Core of a left android hand; 50 a year. Origin: middle of the wrist axis, which is y (thumb side negative). x points to the back of the hand, L toward the fingers.

The wrist servo is 28 mm wide and 20 mm deep, with rounded corners that reach 13.3 mm from the axis on the fingers' side; its other end lies 26 mm from the axis, in the forearm. It turns the hand ±40° with 3 N m peak. Horn faces are at y = ±17, each with four M2 threads on an 11 mm circle.

Digits have 14 mm shanks, 12 to 24 mm behind their pins, with a flat 2.5 mm off centre, toward the back of the hand. The flat has a pilot for a 1.9 mm tapping screw, 18 mm behind the pin; the sheath enters the shank's end 2.9 mm off centre, toward the palm. Pins (x, y, L; spread, bend to the palm):
- index -1, -27.9, 96; 2°, 6°
- middle -1, -9.3, 97; 0°, 8°
- ring -1, 9.3, 96; 2°, 11°
- little -2, 27.6, 95; 5°, 14°
- thumb -11, -49, 57; 30°, 10°

A 2 mm cord sheath runs from the wrist to each shank. Hand and forearm skins, 2 mm thick, meet at L = 16 with beads 3 mm wide and 1.5 mm high.

Five slanted sockets inside a hand-shaped hollow suit sintered PA12. The shell is 1.5 mm thick and 1.8 mm inside the skin's surface, so the 2 mm skin sits stretched.

Two cheeks, 3.5 mm thick and 19 mm across, bear on the horns. Nylon creeps under a screw's preload, so each cheek has four 2.98 mm reamed holes for pressed 3 mm steel sleeves. If one horn takes the full 3 N m, each sleeve carries 3 / (4 × 0.0055) = 136 N, and bears on the nylon with 136 / (3 × 3.5) = 13 MPa.

The sockets are 14.2 mm with a flat that clocks the digit, and each has a hole for one small screw. A 3.5 mm way leads the sheath in, and a slot near the wrist lets all five through. Three 7 mm slots in the back let powder out and tweezers in. A groove 6 mm wide and 1.5 mm deep takes both beads side by side.

CAD program (CadQuery, mm):

```python
"""Palm left. z points up the forearm, so L is -z. FOREARM_SKIN and WRIST_CREASE count from the elbow, 242 mm above the wrist axis."""

import math
import cadquery as cq

SLIP = 0.4
PIN_TIGHT = 0.02
BUS_CASE = ((-26, 10), (-10, 10), (-14, 14))
BUS_HORN_TOP = 17
BUS_HORN_HOLES = [(0, -5.5), (0, 5.5), (-5.5, 0), (5.5, 0)]
FOREARM = 242
SKIN_WALL = 2
FOREARM_SKIN = [(-333, -1, 11, -38.8, 38.4, 5, 5), (-320, -1, 12.5, -39.5, 39, 3.6, 3.6), (-300, -1, 15, -40, 40, 2.7, 2.7), (-276, -1, 17.5, -36, 36, 2.5, 2.5), (-256, 0, 18.5, -29.5, 29.5, 2.4, 2.4), (-236, 0, 19, -26, 26, 2.4, 2.4),
                (-205, 0, 22, -27, 27, 2.3, 2.3), (-170, 0, 27, -30, 30, 2.2, 2.2), (-135, 0, 31, -33, 33, 2.1, 2.1), (-112, 0, 31.5, -32, 32, 2, 2), (-90, 0, 30, -30, 30, 2, 2)]
WRIST_CREASE = -258
SKIN_STRETCH, BEAD_HIGH, BEAD_WIDE, UNDER_SHELL = 0.2, 1.5, 3, 1.5  # a skin is stretched over a printed shell, and the bead inside its rim hooks into a groove
COVER_SEAT_T = 2
PALM_SPAN, PALM_BACK, PALM_SLOTS, PALM_SLOT_ENDS = (-83, -9), -24, (-16, 0, 16), (-60, -36)  # from the wrist: its ends, the end of its hollow, and slots in its back
THUMB_MOUND = [(-4, 0, 10.7, -10.7, 10.7, 2, 2), (7, 1, 12.5, -12, 14, 2, 2), (18, 3, 14, -12, 18, 2, 2), (27, 5, 12, -7, 18, 2, 2), (33, 7, 6, 2, 14, 2, 2)]
DIGITS = {"index": ((-1, -27.9, -96), 2, 6), "middle": ((-1, -9.3, -97), 0, 8), "ring": ((-1, 9.3, -96), -2, 11), "little": ((-2, 27.6, -95), -5, 14), "thumb": ((-11, -49, -57), 30, 10)}
SLEEVE_ROOT = 9
FINGER_BONE = 14
WRIST_CHEEK, WRIST_CHEEK_D, WRIST_SLEEVE = 3.5, 19, 3  # cheeks of palm and forearm frame; diameter of the steel sleeves by which they are screwed to the wrist servo
KNUCKLE_SHANK, KNUCKLE_FLAT, KNUCKLE_SCREW, KNUCKLE_SHEATH = (12, 24), 2.5, 18, -2.9  # from its pin: the part in the palm, x of the flat, z of the screw, x of the sheath


def value_at(table, u):
    """The value at u in a table of (u, value), straight between its entries and level beyond its ends."""
    u = min(max(u, table[0][0]), table[-1][0])
    (a, p), (b, q) = next(pair for pair in zip(table, table[1:]) if u <= pair[1][0])
    return p + (q - p) * (u - a) / (b - a)


def bell(*terms):
    """A smooth hill of height 1; each term is (distance, width)."""
    return math.exp(-sum((distance / width) ** 2 for distance, width in terms))


def evened(rows, count):
    """Rows at even steps, on curves that pass through the given ones and never overshoot them."""
    steps = [math.hypot(b[0] - a[0], max(abs(v - u) for u, v in zip(a[1:5], b[1:5]))) for a, b in zip(rows, rows[1:])]
    rates = [[(v - u) / h for u, v in zip(a, b)] for a, b, h in zip(rows, rows[1:], steps)]
    slopes = [rates[0], *([2 * p * q / (p + q) if p * q > 0 else 0 for p, q in zip(a, b)] for a, b in zip(rates, rates[1:])), rates[-1]]
    out = []
    for i in range(count):
        s, k = i * sum(steps) / (count - 1), 0
        while k < len(steps) - 1 and s > steps[k]:
            s, k = s - steps[k], k + 1
        t, h = s / steps[k], steps[k]
        out.append([(1 + 2 * t) * (1 - t) ** 2 * a + t * (1 - t) ** 2 * h * p + t * t * (3 - 2 * t) * b + t * t * (t - 1) * h * q for a, b, p, q in zip(rows[k], rows[k + 1], slopes[k], slopes[k + 1])])
    return out


def rings_of(rows, count, points, form=None):
    """Rings of points through rows (z, middle x, half width, front y, back y, fullness in front, fullness behind).
    Fullness 2 is an ellipse, 3 is full. form moves each point."""
    rings = []
    for z, x, half, front, back, n_front, n_back, mid in evened([(*r, (r[3] + r[4]) / 2) for r in rows], count):
        ring = []
        for k in range(points):
            turn = math.tau * k / points - math.pi
            across, ahead = math.sin(turn), math.cos(turn)
            depth, n = (front - mid, n_front) if ahead > 0 else (mid - back, n_back)
            reach = (abs(across) ** n + abs(ahead) ** n) ** (-1 / n)
            point = (x + half * across * reach, mid + depth * ahead * reach, z)
            ring.append(cq.Vector(*(form(*point) if form else point)))
        rings.append(ring)
    return rings


def sculpted(rings, wall=0.0):
    """The smooth solid through rings, or the room inside it behind a wall."""
    wires, last = [], len(rings) - 1
    for i, ring in enumerate(rings):
        below, above = rings[max(i - 1, 0)], rings[min(i + 1, last)]
        points = [p - (ring[(k + 1) % len(ring)] - ring[k - 1]).cross(above[k] - below[k]).normalized() * wall for k, p in enumerate(ring)]
        if i in (0, last):
            points = [cq.Vector(p.x, p.y, ring[0].z + (-wall if i else wall)) for p in points]
        edge = cq.Edge.makeSpline(points, periodic=True, parameters=list(range(len(points) + 1)))
        wires.append(cq.Wire.assembleEdges([edge]))
    return cq.Solid.makeLoft(wires)


def palm_form(x, y, z):
    """The hollow of the palm and the heel of the hand."""
    palm = (3 * bell((y - 2, 16), (z + 302, 16)) - 3 * bell((y - 22, 12), (z + 282, 16))) * value_at([(-272, 1), (WRIST_CREASE, 0)], z)
    return x + palm * (x < 0) * min(-x / 8, 1), y, z


def forearm_body(wall=0.0):
    """The forearm and hand, placed from the wrist."""
    body = sculpted(rings_of(FOREARM_SKIN, 30, 36, palm_form), wall)
    return cq.Workplane(obj=body.moved(cq.Location((0, 0, FOREARM))))


def knuckle(digit):
    """The digit's first joint on the hand: the digit runs along -z and curls about y toward -x."""
    point, spread, bend = DIGITS[digit]
    return cq.Location(point) * cq.Location((0, 0, 0), (1, 0, 0), -spread) * cq.Location((0, 0, 0), (0, 1, 0), bend)


def hand_body(wall=0.0):
    thumb = knuckle("thumb") * cq.Location((0, 0, SLEEVE_ROOT + 4.3))
    return forearm_body(wall).union(sculpted(rings_of(THUMB_MOUND, 12, 24), wall).moved(thumb))


def slab(body, low, high):
    return body.intersect(cq.Workplane(origin=(0, 0, low)).box(300, 300, high - low, centered=(True, True, False)))


SHELL_OUT = SKIN_WALL - SKIN_STRETCH  # from the skin's outside to the two faces of the shell under it
SHELL_IN = SHELL_OUT + UNDER_SHELL


def make_palm_left():
    """A hollow shell that fills the hand's skin. The beads of both skins lie side by side in the groove round its cuff"""
    (low, high), crease, (start, end) = PALM_SPAN, WRIST_CREASE + FOREARM, KNUCKLE_SHANK
    seat = (
        cq.Workplane()
        .circle(FINGER_BONE / 2 + 3)
        .extrude(end + 2)
        .union(cq.Workplane().box(20, 8, end, centered=(False, True, False)))
    )
    socket = (
        cq.Workplane()
        .circle((FINGER_BONE + SLIP / 2) / 2)
        .extrude(end)
        .intersect(cq.Workplane(origin=(-9, 0, 0)).box(KNUCKLE_FLAT + 9, 18, end, centered=(False, True, False)))
    )
    sheath = cq.Workplane(origin=(KNUCKLE_SHEATH, 0, start)).circle(3.5 / 2).extrude(end + 3 - start)
    head = KNUCKLE_FLAT + COVER_SEAT_T
    screw = (
        cq.Workplane("YZ", origin=(0, 0, KNUCKLE_SCREW))
        .circle(2.2 / 2)
        .extrude(head)
        .union(cq.Workplane("YZ", origin=(head, 0, KNUCKLE_SCREW)).circle(4.4 / 2).extrude(20 - COVER_SEAT_T))
    )
    shank = socket.union(sheath).union(screw)

    hollow = slab(hand_body(SHELL_IN), low + UNDER_SHELL, PALM_BACK)
    for digit in DIGITS:
        hollow = hollow.cut(seat.val().moved(knuckle(digit)))

    palm = (
        slab(hand_body(SHELL_OUT), low, crease - BEAD_WIDE)
        .cut(hollow)
        .union(slab(forearm_body(SHELL_OUT + BEAD_HIGH), crease - BEAD_WIDE, crease + BEAD_WIDE))
        .union(slab(forearm_body(SHELL_OUT), crease + BEAD_WIDE, high))
    )

    # the wrist servo swings here
    palm = palm.cut(cq.Workplane("XZ", origin=(0, 0, 4.5)).slot2D(9 + 29, 29, 90).extrude(BUS_CASE[2][1] + 1, both=True))

    for y in (-BUS_HORN_TOP, BUS_HORN_TOP + WRIST_CHEEK):
        palm = palm.union(cq.Workplane("XZ", origin=(0, y, high / 2)).slot2D(WRIST_CHEEK_D - high, WRIST_CHEEK_D, 90).extrude(WRIST_CHEEK))

    # way for the sheaths
    palm = palm.cut(
        cq.Workplane(origin=(-10.25, -2, PALM_BACK - 1))
        .box(4.5, 20, high - PALM_BACK + 1, centered=(True, True, False))
        .edges("|Z")
        .fillet(1.5)
    )

    # the powder leaves here, and tweezers reach the sheaths
    bottom, top = PALM_SLOT_ENDS
    palm = palm.cut(
        cq.Workplane("YZ", origin=(3, 0, (bottom + top) / 2))
        .pushPoints([(y, 0) for y in PALM_SLOTS])
        .slot2D(top - bottom + 7, 7, 90)
        .extrude(27)
    )

    for digit in DIGITS:
        palm = palm.cut(shank.val().moved(knuckle(digit)))

    return palm.cut(
        cq.Workplane("XZ")
        .pushPoints(BUS_HORN_HOLES)
        .circle((WRIST_SLEEVE - PIN_TIGHT) / 2)
        .extrude(BUS_HORN_TOP + WRIST_CHEEK, both=True)
    )


result = make_palm_left()
```
